Lower housing of a desktop dental scanner. It closes the base from below and stands between the metal base plate and the feet. Datum: bench surface, under the turntable's axis; x right, y back, mm.

- Base plate: underside at z = 8. Rubber feet, 20 across and 5.5 high, take M4 screws into it at (-116, -10), (74, 16), (80, 166), (-116, 166). They carry 6.5 kg in all. Screw heads hang from the plate to z = 4.8 at (-44, 165), (53, 165).
- Swing motor: hangs through a notch in the plate to z = 6, within x -120 to -72, y 44 to 92.
- Upper cover: four 8 mm bosses with M3 threads end at z = 37, at (-75, -14), (46, -2), (82, 130), (-75, 158). The plate has 15 mm holes there.
- Rim at z = 32: front -46, right 113, rear 191. On the left it rises to the tower's seam at z = 61, where the outer wall stands at x = -154 and the rim at x = -143.
- Rear sockets need x -50 to 52, from z = 10 up.
- A 3 mm light pipe shows on the right at y = 96, z = 21.
- Electronics need cool air.
- No side cores in tools. 1,500 a year.

One open shell has to locate a plate, four feet and a cover, so I mould it in ABS with a 2.5 mm floor. The floor's top, at z = 5.5, passes 0.5 mm under the swing motor, so no rib may cross there. The tool may only open and shut, which decides the walls. At the front, right and rear they lean in 12 mm over their height, and on the left 2.5 degrees, so seven 2 mm air slots at the front can be cut straight up through the slope. The socket opening is a notch that runs out at the rim, and widens toward it. At its sill it is 1 mm short of the asked width on each side, and 3 mm rounds take more from the corners. The sockets, at x -44 to 49, clear it, but the need is missed: the notch must grow by 1 mm on each side, here and in the part above the rim, and its sill must drop to z = 7, so that the rounds end below z = 10. Only the light pipe's hole lies square to the slope; it is drilled afterwards in a jig.

Each foot sits in a 20.4 mm pocket whose 2.5 mm roof is squeezed between foot and plate, so the weight never bends the floor. Four hollow posts, 14 mm at the root, pass through the plate's holes to the cover's bosses. A 1.5 mm cup on each centres the boss, and the screw's head bears inside the tip. Two 7 mm holes in the floor clear the screw heads under the plate.

CAD program (CadQuery, mm):

```python
"""Base tub."""

import math
import cadquery as cq

WALL = 2.5
DRAFT = 1
CLEARANCE = {2: 2.4, 2.5: 2.9, 3: 3.4, 4: 4.5, 5: 5.5}
LEAD_IN = 0.5
POST_D, POST_BORE, POST_CUP, BOSS_D = 14, 10, 1.5, 8  # screw posts and bosses of the covers
WAIST = (-143, 32 - 4, 28) if False else (-143, 32, 28)
BACK = (-154, 3, 20)
FLOOR = (BACK[0] + WALL, BACK[1] + WALL, BACK[2] - WALL)
SEAM_Z = 61
BEND_X = -92
BEND_LEAN = 2.5
BACK_INSET = 12
TUB_WALL = 2.8
BASE_FRONT, BASE_REAR, BASE_RIGHT = -46, 191, 113
BASE_PLAN = [(BEND_X, BASE_FRONT, 0), (0, BASE_FRONT, 200), (BASE_RIGHT, -21, 34), (BASE_RIGHT, BASE_REAR, 18), (BEND_X, BASE_REAR, 0)]
BASE_POSTS = [(-75, -14), (46, -2), (82, 130), (-75, 158)]
POST_TOP = 37
FEET = [(-116, -10), (74, 16), (80, 166), (-116, 166)]
FOOT_D = 20
VENT_X, VENT_PITCH, VENTS = 18, 4.5, 7
LIGHT_Y, LIGHT_Z, LIGHT_D = 96, 21, 3
TUB_SLOPE = math.degrees(math.atan2(BACK_INSET, WAIST[1] - BACK[1]))
LIGHT = cq.Location((BASE_RIGHT - (WAIST[1] - LIGHT_Z) * math.tan(math.radians(TUB_SLOPE)), LIGHT_Y, LIGHT_Z), (0, 90 + TUB_SLOPE, 0))


def corners_of(width, height, centre=(0, 0)):
    return [(centre[0] + a * width / 2, centre[1] + b * height / 2) for a, b in ((-1, -1), (1, -1), (1, 1), (-1, 1))]


PLATE_Z = 8
PANEL_Y = 174.5
PANEL_SCREWS = [(-44, 165), (53, 165)]
PORT_FROM, PORT_TO, PORT_SILL, PORT_TOP = -50, 52, 10, 36


def outline(workplane, corners, inset=0, open_end=False):
    """A closed wire through convex corners (x, y, radius), counter-clockwise, drawn in by inset; an open end, the closing edge, stays."""
    count, points = len(corners), [cq.Vector(*c[:2]) for c in corners]
    ways = [(points[(k + 1) % count] - points[k]).normalized() for k in range(count)]
    shifts = [inset] * (count - 1) + [0 if open_end else inset]
    for k in range(count):
        a, b = ways[k - 1], ways[k]
        corner = points[k] + (b * shifts[k - 1] - a * shifts[k]) * (1 / a.cross(b).z)
        radius = max(corners[k][2] - inset, 1) if corners[k][2] else 0
        half = math.acos(a.dot(b)) / 2
        start = corner - a * (radius * math.tan(half))
        workplane = workplane.lineTo(start.x, start.y) if k else workplane.moveTo(start.x, start.y)
        if radius:
            middle = corner + (b - a).normalized() * (radius * (1 / math.cos(half) - 1))
            end = corner + b * (radius * math.tan(half))
            workplane = workplane.threePointArc((middle.x, middle.y), (end.x, end.y))
    return workplane.close()


def flared(corners, *steps, open_end=False):
    """A solid through one outline at each (height, inset)."""
    wires = [outline(cq.Workplane(origin=(0, 0, z)), corners, inset, open_end).val() for z, inset in steps]
    return cq.Workplane(obj=cq.Solid.makeLoft(wires, True))


def pegs(points, z, d, height):
    """Drafted rounds that rise from their roots of diameter d."""
    tip = d / 2 - height * math.tan(math.radians(DRAFT))
    return cq.Workplane(origin=(0, 0, z)).pushPoints(points).eachpoint(cq.Solid.makeCone(d / 2, tip, height))


def holes(points, z, d, depth):
    """Round cutters that go down from z."""
    return cq.Workplane(origin=(0, 0, z)).pushPoints(points).circle(d / 2).extrude(-depth)


def bend_section(level, y, right=BEND_X):
    """What lies on the inner side of a level, where the base bends up into the tower."""
    x, z, radius = level
    curve = [(x, SEAM_Z, 0), (x + (SEAM_Z - z) * math.tan(math.radians(BEND_LEAN)), z, radius), (right, z, 0)]
    return outline(cq.Workplane("XZ", origin=(0, y, 0)), curve + [(right, SEAM_Z, 0)])


def inside_level(level):
    """All on the inner side of a level, below the seam."""
    return bend_section(level, BASE_FRONT - 40, BASE_RIGHT + 40).extrude(-(BASE_REAR - BASE_FRONT + 80))


def base_layer(upper, upper_inset, lower, lower_inset):
    """The base between two levels, with its bend up to the seam."""
    flat = flared(BASE_PLAN, (lower[1], lower_inset), (upper[1], upper_inset), open_end=True)
    stations = [(upper, BASE_FRONT + upper_inset), (lower, BASE_FRONT + lower_inset), (lower, BASE_REAR - lower_inset), (upper, BASE_REAR - upper_inset)]
    bend = cq.Workplane(obj=cq.Solid.makeLoft([bend_section(level, y).val() for level, y in stations], True))
    return flat.union(bend.cut(inside_level(upper)))


def tub_room(wall):
    return base_layer(WAIST, wall, FLOOR, wall + BACK_INSET * (WAIST[1] - FLOOR[1]) / (WAIST[1] - BACK[1]))


def port():
    """The opening for the sockets, widest at the waist."""
    side = [(PORT_FROM + 1, PORT_SILL, 3), (PORT_TO - 1, PORT_SILL, 3), (PORT_TO, WAIST[1], 0), (PORT_TO - 0.5, PORT_TOP, 2), (PORT_FROM + 0.5, PORT_TOP, 2), (PORT_FROM, WAIST[1], 0)]
    return outline(cq.Workplane("XZ", origin=(0, PANEL_Y, 0)), side).extrude(-30)


def vents():
    return [flared([(*p, 0) for p in corners_of(2, 7, (VENT_X + k * VENT_PITCH, BASE_FRONT + 10 + k))], (BACK[1] + 8, 0.25), (WAIST[1], 0)) for k in range(VENTS)]


tub = base_layer(WAIST, 0, BACK, BACK_INSET).cut(tub_room(TUB_WALL))

# hollow screw posts; a screw's head bears inside the tip, and a cup on it centres a cover's boss
cup = cq.Solid.makeCone(BOSS_D / 2, BOSS_D / 2 + LEAD_IN, POST_CUP)
tub = (
    tub.union(pegs(BASE_POSTS, BACK[1] + 1, POST_D, POST_TOP + POST_CUP - BACK[1] - 1))
    .cut(cq.Workplane(origin=(0, 0, POST_TOP)).pushPoints(BASE_POSTS).eachpoint(cup))
    .cut(pegs(BASE_POSTS, BACK[1], POST_BORE, POST_TOP - BACK[1] - WALL))
    .cut(holes(BASE_POSTS, POST_TOP, CLEARANCE[3], WALL + 1))
)

# seats of the base plate, hollow for the feet
tub = (
    tub.union(pegs(FEET, BACK[1] + 1, FOOT_D + 2 * WALL, PLATE_Z - BACK[1] - 1))
    .cut(pegs(FEET, BACK[1], FOOT_D + 0.4, PLATE_Z - WALL - BACK[1]))
    .cut(holes(FEET, PLATE_Z, CLEARANCE[4], WALL + 1))
)

tub = tub.cut(holes(PANEL_SCREWS, FLOOR[1], 7, WALL)).cut(port())
for vent in vents():
    tub = tub.cut(vent)
tub = tub.cut(cq.Workplane(cq.Plane(LIGHT)).circle(LIGHT_D / 2).extrude(2 * WALL, both=True))

result = tub
```
